Design the cover for the control space on top of a benchtop drying oven, which holds mains wiring and must come off for service; 400 are needed a year. The cabinet below is 426 mm wide over its sides and 420 mm deep, and the cover's lower edges meet the top edges of those sides. Two upright panels, each 423 mm wide and reaching 155.5 mm above the sides' top edges, close the space: the control panel, with its face 21 mm behind the cabinet's front, and the back panel, flush with the cabinet's rear; their flanges have fixing points at y 31 and 410 mm from the front, at heights 25 and 131 mm on each side and at x ±83 mm on top.

Since two panels already close front and rear, the cover needs only a roof and two sides. One sheet bent twice to a U gives all three without a seam or weld.

I use 1.5 mm DC01 steel, laser-cut and enamelled. It doesn't burn, which suits a cover over mains wiring. But it conducts, and a loose live wire could make it deadly to touch, so it must be earthed: a toothed washer under each of the eight side screws cuts through the enamel and bonds the hood to the panels, which must themselves be connected to the mains earth. The U is 426 mm wide outside, flush with the cabinet, and so 423 mm inside, which fits over both panels. It is 157 mm high: the panels' 155.5 mm and its own thickness.

Twelve plain holes of 4 mm pass 3.5 mm tapping screws, four on top and four on each side. The threads are in the panels' flanges, so the hood needs no flanges of its own and lifts straight up once the screws are out. It weighs about (420 + 2 × 157) × 420 × 1.5 × 7.85e-6 = 3.6 kg, which one person can lift off.

CAD program (CadQuery, mm):

```python
"""Hood. z = 0 is its top face and y = 0 the cabinet's front; the top edges of the cabinet's sides, from which the brief counts heights, are at z = -157.
HEIGHT, DECK_Z and HOOD_Z are heights above the bench, DECK_Z being that of those edges."""

import cadquery as cq

WIDTH, DEPTH, HEIGHT = 426, 420, 584
DECK_Z = 427
SHEET = 1.5  # bent at a radius of one thickness
SEAM = 10  # screw line from a folded panel's face
CLEAR = 4
SEAM_Y = (SEAM, DEPTH - SEAM)
HOOD_X, HOOD_Z = (-83, 83), (452, 558)
PANEL_Y = 21
HOOD_Y = (PANEL_Y + SEAM, SEAM_Y[1])

# The top and its two flanges, open at the front, back and bottom
inside = (
    cq.Workplane("XY", origin=(0, 0, DECK_Z - HEIGHT))
    .box(WIDTH - 2 * SHEET, DEPTH, HEIGHT - DECK_Z - SHEET, centered=(True, False, False))
    .edges("|Y and >Z")
    .fillet(SHEET)
)
hood = (
    cq.Workplane("XY", origin=(0, 0, DECK_Z - HEIGHT))
    .box(WIDTH, DEPTH, HEIGHT - DECK_Z, centered=(True, False, False))
    .edges("|Y and >Z")
    .fillet(2 * SHEET)
    .cut(inside)
)

# Screw holes through both flanges
side_holes = (
    cq.Workplane("YZ")
    .pushPoints([(y, z - HEIGHT) for y in HOOD_Y for z in HOOD_Z])
    .circle(CLEAR / 2)
    .extrude(WIDTH / 2, both=True)
)

# Screw holes through the top
top_holes = (
    cq.Workplane("XY")
    .pushPoints([(x, y) for x in HOOD_X for y in HOOD_Y])
    .circle(CLEAR / 2)
    .extrude(-SHEET)
)

result = hood.cut(side_holes).cut(top_holes)
```
